- The middle one of three raised characters in a sign on a vending kiosk's roof: 花, "flower".
- It must be readable across a hall, and stand out from a purple board.
- The board is flat. Datum: the sign's lower left reference point.
- The character on the left ends 184 mm from the datum, and the one on the right begins at 390 mm.
- Fixed to the board's face for good, with nothing visible from the front.
- No load but its own weight and a cleaning cloth.
- 200 a year; other operators may want other words.

Other words for other operators speak for a process without tools, so I laser-cut the character from 5 mm white acrylic. The cut edge comes out clean, and 5 mm gives a visible step on the board.

It is about 178 mm wide and 152 mm high, which leaves 13 to 16 mm to its neighbours. The strokes are 22 to 27 mm wide, heavy enough to read from afar.

Every stroke overlaps another, so the whole character is one piece. The fitter places it once, and no loose stroke can end up crooked. Stroke ends are rounded to 5 mm, which takes away the sharp corners where acrylic chips.

The back is plain and gets glued over its full area, so there are no holes.

CAD program (CadQuery, mm):

```python
"""Second character."""

import math
import cadquery as cq

LETTER_T = 5
CHARACTERS = [
    [(44, 15, 44, 150, 28), (0, 100, 90, 100, 24), (6, 42, 44, 88, 22), (44, 82, 70, 62, 18), (129, 130, 129, 160, 24), (82, 131, 176, 131, 20),
     (82, 107, 176, 107, 13), (82, 84, 176, 84, 18), (94, 76, 94, 140, 24), (164, 76, 164, 140, 24), (129, 0, 129, 86, 26), (78, 54, 184, 54, 24),
     (90, 5, 90, 64, 24), (172, 5, 172, 64, 24)],
    [(205, 134, 374, 134, 24), (245, 104, 245, 160, 26), (333, 108, 333, 160, 26), (202, 66, 256, 112, 22), (235, 8, 235, 92, 26),
     (298, 10, 298, 130, 27), (286, 21, 374, 21, 26), (363, 10, 363, 52, 23), (262, 52, 364, 94, 22)],
    [(437, 12, 437, 150, 26), (392, 86, 492, 86, 23), (398, 134, 434, 94, 19), (474, 134, 440, 94, 17), (396, 32, 434, 78, 20), (472, 38, 440, 78, 17),
     (542, 140, 542, 174, 24), (484, 145, 598, 145, 22), (495, 5, 495, 155, 22), (498, 117, 590, 117, 15), (498, 93, 600, 93, 15), (514, 69, 590, 69, 15),
     (547, 40, 547, 140, 22), (580, 62, 580, 124, 20), (515, 40, 594, 40, 20), (515, 2, 594, 2, 20), (526, -7, 526, 49, 22), (583, -7, 583, 49, 22)],
]


def stroke(x0, y0, x1, y1, wide, radius):
    return (
        cq.Workplane("XY")
        .box(math.hypot(x1 - x0, y1 - y0), wide, LETTER_T, centered=(True, True, False))
        .edges("|Z")
        .fillet(radius)
        .rotate((0, 0, 0), (0, 0, 1), math.degrees(math.atan2(y1 - y0, x1 - x0)))
        .translate(((x0 + x1) / 2, (y0 + y1) / 2, 0))
    )


k = 1

part = cq.Workplane("XY")
for line in CHARACTERS[k]:
    part = part.union(stroke(*line, 5))

result = part
```
